An actuator's gear train must hold its load with the power off. A coil does this by pressing outward in a fixed, hardened bore. The motor's side closes it to free it, and the load's side spreads it.

- Bore: 42 mm, greased, with friction down to 0.08. Axial room is 18.5 mm from its floor.
- Load's side: two opposite jaws, radius 11 to 18.4, each spanning 66 degrees. Notches for one end of the coil lie 0 to 3.2 mm from the floor.
- Motor's side: two opposite fingers, radius 11.5 to 16.5, each spanning 46 degrees, between the jaws. Notches for the other end lie 15.1 to 18.3 mm from the floor.
- Nothing may reach inside radius 11.
- Torque to hold: 4 N m, with a margin of two.
- Drag when driven: 0.5 N m at most.

Grip grows exponentially with the angle of wrap, so the coil fills nearly the whole length of the room. Round spring wire of 2 mm at a pitch of 2.4 mm gives 6.7 turns in 18.1 mm.

The coil must press on the bore by itself. It is wound a third of a turn short, 44.1 mm outside, and wound down to 42 on fitting. The bending moment is 206,000 x 0.785 x (1/20 - 1/21.05) = 0.4 N m, which is also the drag. With 42 rad of wrap at friction 0.08 it holds 0.4 x (e^3.36 - 1) = 11 N m, against 4.

Both ends turn inward through 3 mm bends into straight legs, which stop at radius 11.8. They stand 90 degrees apart, one on each side of a jaw, between its flank and the next finger. A finger therefore closes them and a jaw spreads them. They lie 1.1 and 17.2 mm from the floor, within the notches.

CAD program (OpenSCAD, mm):

```openscad
// Brake spring, drawn as fitted in the bore. Z points away from the bore's floor; z = 0 is the middle of the wire at the first leg, 1.1 mm from that floor.

$fn = 144;

INSERT_BORE = 42;
BRAKE_WIRE = 2;
BRAKE_PITCH = 2.4;
BRAKE_TURNS = 7;
BRAKE_BEND = 3;
LEG_ANGLE = 45;
LEG_TIP = 11.8;
WIRE_SIDES = 32;

// Radius of the coil, the angle that a leg's bend takes from it, the coil's angle, and where the straight leg begins.
r = (INSERT_BORE - BRAKE_WIRE) / 2;
lead = asin(BRAKE_BEND / (r - BRAKE_BEND));
coil = 360 * BRAKE_TURNS - 2 * (LEG_ANGLE + lead);
knee = (r - BRAKE_BEND) * cos(lead);

function polar(r, degrees, z) = [r * cos(degrees), r * sin(degrees), z];
function unit(v) = v / norm(v);
function last(list) = list[len(list) - 1];

// Point on the helix, from u = 0 at its foot to u = 1 at its top.
function helix(u) = polar(r, LEG_ANGLE + lead + coil * u, BRAKE_PITCH * coil / 360 * u);

// A path is a list of [point, heading]. This arc leaves p along heading t and ends at q; p itself is left out.
function tangent_arc(p, t, q) =
    let (
        d = q - p,
        n = unit(d - (d * t) * t),
        sweep = 2 * atan2(d * n, d * t),
        radius = (d * d) / (2 * (d * n)),
        steps = ceil($fn * sweep / 360)
    )
    [for (i = [1:steps])
        let (a = sweep * i / steps)
        [p + radius * (sin(a) * t + (1 - cos(a)) * n), cos(a) * t + sin(a) * n]];

// the coil, in quarter turns
function coil_path(path, k = 0) =
    k == 4 * BRAKE_TURNS ? path :
    coil_path(
        concat(path, tangent_arc(last(path)[0], last(path)[1], helix((k + 1) / (4 * BRAKE_TURNS)))),
        k + 1
    );

// the legs point inward, one on each side of a jaw
function leg_path(end, way, side) =
    let (
        bend = tangent_arc(end, way, polar(knee, side * LEG_ANGLE, end[2])),
        tip = last(bend)
    )
    concat(bend, [[tip[0] + tip[1] * (knee - LEG_TIP), tip[1]]]);

function reversed(path) = [for (i = [len(path) - 1:-1:0]) [path[i][0], -path[i][1]]];

// Round wire along a path that stays nearly level.
module wire(path, d) {
    n = WIRE_SIDES;
    points = [
        for (s = path)
            let (across = unit(cross([0, 0, 1], s[1])), up = cross(s[1], across))
            for (j = [0:n - 1])
                s[0] + d / 2 * (cos(360 * j / n) * across + sin(360 * j / n) * up)
    ];
    sides = [
        for (i = [0:len(path) - 2], j = [0:n - 1])
            let (
                a = i * n + j,
                b = i * n + (j + 1) % n
            )
            each [[a, a + n, b + n], [a, b + n, b]]
    ];
    first_end = [for (j = [0:n - 1]) j];
    last_end = [for (j = [n - 1:-1:0]) (len(path) - 1) * n + j];
    polyhedron(points = points, faces = concat([first_end], sides, [last_end]), convexity = 20);
}

heading = unit(polar(r, LEG_ANGLE + lead + 90, BRAKE_PITCH / (2 * PI)));
turns = coil_path([[helix(0), heading]]);

wire(
    concat(
        reversed(leg_path(helix(0), -heading, 1)),
        turns,
        leg_path(last(turns)[0], last(turns)[1], -1)
    ),
    BRAKE_WIRE
);
```
